A control box leaves the factory with an unused 25-way connector opening in its rear panel. The opening must be closed until a customer has the connector fitted, and the part must then come off with a screwdriver.

Sizes are in mm from the centre of the opening, seen from behind the box.
- Opening: 39 wide, 11 high.
- Two M3 threads in the panel at x −23.5 and +23.5, on the centre line.
- Neighbours: a plate's edge 10.8 above, a socket's frame 13.4 below, a terminal cover 32.2 to the left, the panel's edge 28.9 to the right. A bracket's foot, 1.0 off the panel, reaches down to y 6.2 between x 15.2 and 24.8. A finger on the same bracket, 4.8 off the panel, reaches on down to y −1.8 between x 25.6 and 27.1. The bracket is held by two screws of its own.
- It must stand a 10 N push from a finger or tool.
- Clean indoor air, wiped with alcohol; it must not shed rust.
- 1,000 a year.

A flat plate does this job: 1 mm DC01 steel, laser cut, tumbled to take off the burr and powder coated against rust. With no bends it needs no tooling. Its thickness fills the gap under the bracket's foot. The bracket's finger overhangs the rim of the right-hand screw's head and keeps that screw from backing out, so the bracket must be unscrewed before the plate.

It measures 55 × 18.2 mm overall. It laps the opening by at least 7.5 mm at the ends, where the screws are, and by 1.8 mm below and 2 mm above. The 3.4 mm holes let it shift by 0.2 mm on its M3 screws, so the opening stays covered wherever it settles. The lower edge steps down by 3.4 mm over the right-hand 20 mm, still clear of the socket's frame. Corners are rounded to 0.5 mm.

The model, in build123d:

```python
"""Port cover."""

from build123d import *

M3_CLEAR = 3.4
PLATE_T = 1
PORT_PITCH = 47
CUT = Mode.SUBTRACT


def grid(dx, dy, nx=2, ny=2, at=(0, 0)):
    return [(at[0] + dx * (i - (nx - 1) / 2), at[1] + dy * (j - (ny - 1) / 2)) for i in range(nx) for j in range(ny)]


def row(pitch, count=2, at=(0, 0)):
    return grid(pitch, 0, count, 1, at)


with BuildPart() as cover:
    with BuildSketch() as outline:
        Polygon((-27, -7.3), (8, -7.3), (8, -10.7), (28, -10.7), (28, 7.5), (-27, 7.5), align=None)
        fillet(outline.vertices(), 0.5)
        with Locations(*row(PORT_PITCH)):
            Circle(M3_CLEAR / 2, mode=CUT)
    extrude(amount=PLATE_T)

result = cover.part
```
